- Holds one thigh board of a standing frame on an upright tube, at a height that a technician sets with a hex key.
- Tube: stainless, 35 mm outside. Datum: its axis.
- The board's back face lies 62 mm in front of the axis. Two M6 screws, 62 mm apart and level, enter it from behind, and a straight key must reach them.
- A fixed bar lies 46 mm above the part's middle, and the part must be able to move up by at least 25 mm.
- Load: 345 N pressing the board toward the tube, half a 70 kg user's weight while being laid down.
- Left and right should share one part.
- 600 a year; indoors, wiped daily.

One block does three jobs: a ring for the tube, a stem that bridges the distance, and a wide foot for the board. It is milled from aluminium in two set-ups on a five-axis mill; a three-axis mill needs four (top, bottom, side and back), because the screw holes come in from the side and from behind. At 600 a year, a casting tool would not pay.

The ring is 52 mm outside and 35.4 mm inside. Its 8.3 mm wall gives full thread to two M8 set screws at right angles, one from the side and one from behind, which push the tube against the opposite walls. The height of 32 mm leaves 30 mm of upward travel.

The foot is 76 mm wide and 12 mm thick. Its screws sit 31 mm from the centre line and the ring ends at 26 mm, so a key passes straight beside it. Half the load at 19 mm from the stem gives about 4 MPa, so the foot is stiff rather than highly stressed.

Top and bottom are alike, so the part turned over fits the other side.

The part in CadQuery (millimetres):

```python
"""Board clamp."""

import cadquery as cq

TUBE_W = 53
SLIDING_PLAY = 0.4
OUTER_D = 35
CLAMP_D, CLAMP_HEIGHT, CLAMP_STEM, CLAMP_FOOT_T, CLAMP_LAND = 52, 32, 24, 12, 7
CLAMP_PITCH = 62
BOARD_W = 115
LEAD_IN = 0.5  # the chamfer at the mouth of a bore
SIDES = (1, -1)  # the user's left, then right


def keyhole(d, reach, pitch):
    """A ring round a spine tube, a stem, and a foot for a board."""
    stem, thick, wide = CLAMP_STEM / 2, CLAMP_FOOT_T, pitch + 2 * CLAMP_LAND
    half = [(0, -stem), (reach - thick, -stem), (reach - thick, -wide / 2), (reach, -wide / 2)]
    return (
        cq.Workplane("XY")
        .polyline(half + [(x, -y) for x, y in reversed(half)])
        .close()
        .extrude(CLAMP_HEIGHT / 2, both=True)
        .union(cq.Workplane("XY").circle(d / 2).extrude(CLAMP_HEIGHT / 2, both=True))
        .edges("|Z")
        .filter(lambda e: abs(abs(e.Center().y) - stem) < 1e-3)
        .fillet(6)
        .edges("|Z and (>Y or <Y)")
        .fillet(2)
    )


def clamp_body():
    reach = BOARD_W - TUBE_W
    bore_d = OUTER_D + SLIDING_PLAY
    body = (
        keyhole(CLAMP_D, reach, CLAMP_PITCH)
        .cut(cq.Workplane("XY").circle(bore_d / 2).extrude(CLAMP_HEIGHT / 2, both=True))
        .edges("%CIRCLE")
        .filter(lambda e: abs(e.radius() - bore_d / 2) < 1e-3)
        .chamfer(LEAD_IN)
    )
    side_hole = cq.Workplane("XZ", origin=(0, CLAMP_D / 2, 0)).circle(8 / 2).extrude(CLAMP_D / 2)
    foot_holes = (
        cq.Workplane("YZ", origin=(reach - CLAMP_FOOT_T, 0, 0))
        .pushPoints([(s * CLAMP_PITCH / 2, 0) for s in SIDES])
        .circle(6.6 / 2)
        .extrude(CLAMP_FOOT_T)
    )
    return body.cut(side_hole).cut(foot_holes)


back_hole = cq.Workplane("YZ", origin=(-CLAMP_D / 2, 0, 0)).circle(8 / 2).extrude(CLAMP_D / 2)

result = clamp_body().cut(back_hole)
```
